A robot's tool face looks down, but our plate gripper has to reach out sideways. This bracket turns the corner. Datum: the centre of the tool face, z up, x toward the gripper.

Tool face (ISO 9409-1-50-4-M6): 63 mm across, four M6 threads on a 50 mm circle at 45°, a recess of 31.5 mm, 6 deep, and a 6 mm dowel at x = 25 that stands out by 4 mm.

Gripper: its back is flat, 76 mm wide, from z = −6 to 54, and lies at x = 68. Four long M3 screws come through it at y ±32, z = 0 and 48, and end in this bracket.

The tool housing above the face is 74 mm across, with a capped socket reaching 54 mm from the axis. The wrist starts at z = 56. If the fingers jam 233 mm out, the last joint can push with 54 N m. Build 500 a year.

An angle with a 6 mm foot and an 8 mm wall does the job, milled from 6061-T6 and anodised. At 500 a year a casting tool would not pay for one small part that needs its faces machined anyway.

The wall stands from x = 60 to 68, clear of the socket's cap, and ends at z = 54, under the wrist. Two 6 mm gussets at the sides stiffen the corner and leave the middle open for the tool housing. The inner corners have a 9 mm radius, so a stout cutter can work down the full height.

A 31.46 mm pilot, 3 high, centres the bracket. The dowel enters a blind slot that points at the pilot, so it sets only the angle and the two cannot fight. Four countersunk M6 hold the foot with its underside flush.

A jam gives 54 / 0.233 = 232 N at the fingers, about 300 N on each M3 thread. The lower two holes run on into the foot.

People work beside this arm, and sharp outside corners and edges could cut them. So the foot's two back corners and the wall's two top corners are rounded by 3 mm, and all other outside edges are broken by 0.5 mm. The gussets' inner edges curve into the wall, so they are broken by hand.

The part in OpenSCAD (millimetres):

```openscad
// Gripper bracket.

$fn = 96;
eps = 0.01;

lead_in = 0.5;
slip = 0.04;

// M3 threads
thread = 3;
pitch = 0.5;

countersink = 2.24;  // ISO 10642 head, in diameters
dowel_spare = 0.5;  // the slot's depth past the dowel's tip

// for a dowel that sets only the angle
slot_travel = 2;
slot_play = 0.02;

// ISO 9409-1-50-4-M6
flange_pcd = 50;
flange_m = 6;
flange_clear = 6.6;
flange_recess = 31.5;
flange_dowel = 6;

back = -35;
wall = [60, 68];
t = 6;
gusset = [28, 28, 6];
pilot = 3;
r = 3;  // r and edge: outside corners and edges, for the people beside the arm
edge = 0.5;
bracket_corner = 9;

tool_dowel_proud = 4;  // m6, driven into the flange's H7 hole

gripper_w = 76;
gripper_h = 60;
gripper_mid = 24;
gripper_screws = [64, 48];

wall_t = wall[1] - wall[0];
slope = gusset[1] / (wall[0] - gusset[0]);


// A plate's outline from y = 0, with its far corners rounded
module round_ended(length) {
    hull() {
        translate([-gripper_w / 2, 0])
            square([gripper_w, length - r]);
        for (side = [-1, 1])
            translate([side * (gripper_w / 2 - r), length - r])
                circle(r);
    }
}

// A convex plate with both rims chamfered
module chamfered_plate(thickness) {
    hull() {
        translate([0, 0, edge])
            linear_extrude(thickness - 2 * edge)
                children();
        linear_extrude(thickness)
            offset(delta = -edge)
                children();
    }
}

module foot() {
    translate([wall[0], 0, -t])
        rotate([0, 0, 90])
            chamfered_plate(t)
                round_ended(wall[0] - back);
}

module upright() {
    translate([wall[0], 0, 0])
        rotate([90, 0, 90])
            chamfered_plate(wall_t)
                round_ended(gripper_h - t);
}

// The gussets' slope, run on through foot and wall to their outer faces
module wedge() {
    toe = [gusset[0] - t / slope, -t];
    top = [wall[1], gusset[1] + wall_t * slope];

    rotate([90, 0, 0])
        hull() {
            linear_extrude(gripper_w - 2 * edge, center = true)
                polygon([toe, [wall[1] - edge, -t], [wall[1], -t + edge], top]);
            linear_extrude(gripper_w, center = true)
                offset(delta = -edge)
                    polygon([toe, [wall[1], -t], top]);
        }
}

// Leaves a gusset at each side
module pocket() {
    linear_extrude(gripper_h)
        offset(r = bracket_corner)
            square([2 * (wall[0] - bracket_corner),
                    gripper_w - 2 * gusset[2] - 2 * bracket_corner], center = true);
}

module pilot_boss() {
    pilot_r = (flange_recess - slip) / 2;
    rotate_extrude()
        polygon([[0, -1], [pilot_r, -1], [pilot_r, pilot - lead_in],
                 [pilot_r - lead_in, pilot], [0, pilot]]);
}

module tool_bolts() {
    for (angle = [45 : 90 : 315])
        rotate([0, 0, angle])
            translate([flange_pcd / 2, 0, -t]) {
                translate([0, 0, -1])
                    cylinder(h = (countersink - 1) * flange_m / 2 + 1,
                             r1 = countersink * flange_m / 2 + 1,
                             r2 = flange_m / 2);
                translate([0, 0, -eps])
                    cylinder(h = t + 2 * eps, d = flange_clear);
            }
}

// It points at the pilot that locates the piece, and so sets only the angle.
module dowel_slot() {
    depth = tool_dowel_proud + dowel_spare;
    translate([flange_pcd / 2, 0, -depth])
        hull()
            for (side = [-1, 1])
                translate([side * slot_travel / 2, 0, 0])
                    cylinder(h = depth + eps, d = flange_dowel + slot_play);
}

// A hole into the wall's outer face
module drill(y, z, d, depth) {
    translate([wall[1] - depth, y, z])
        rotate([0, 90, 0])
            cylinder(h = depth + eps, d = d);
}

module case_threads() {
    for (side = [-1, 1]) {
        y = side * gripper_screws[0] / 2;
        low = gripper_mid - gripper_screws[1] / 2;
        high = gripper_mid + gripper_screws[1] / 2;

        // the lower two run on into the foot, with the tap drill's hole four pitches deeper
        drill(y, low, thread, wall_t);
        drill(y, low, thread - pitch, wall_t + 4 * pitch);
        drill(y, high, thread, wall_t + eps);
    }
}

difference() {
    union() {
        difference() {
            union() {
                foot();
                upright();
                wedge();
            }
            pocket();
        }
        pilot_boss();
    }
    tool_bolts();
    dowel_slot();
    case_threads();
}
```
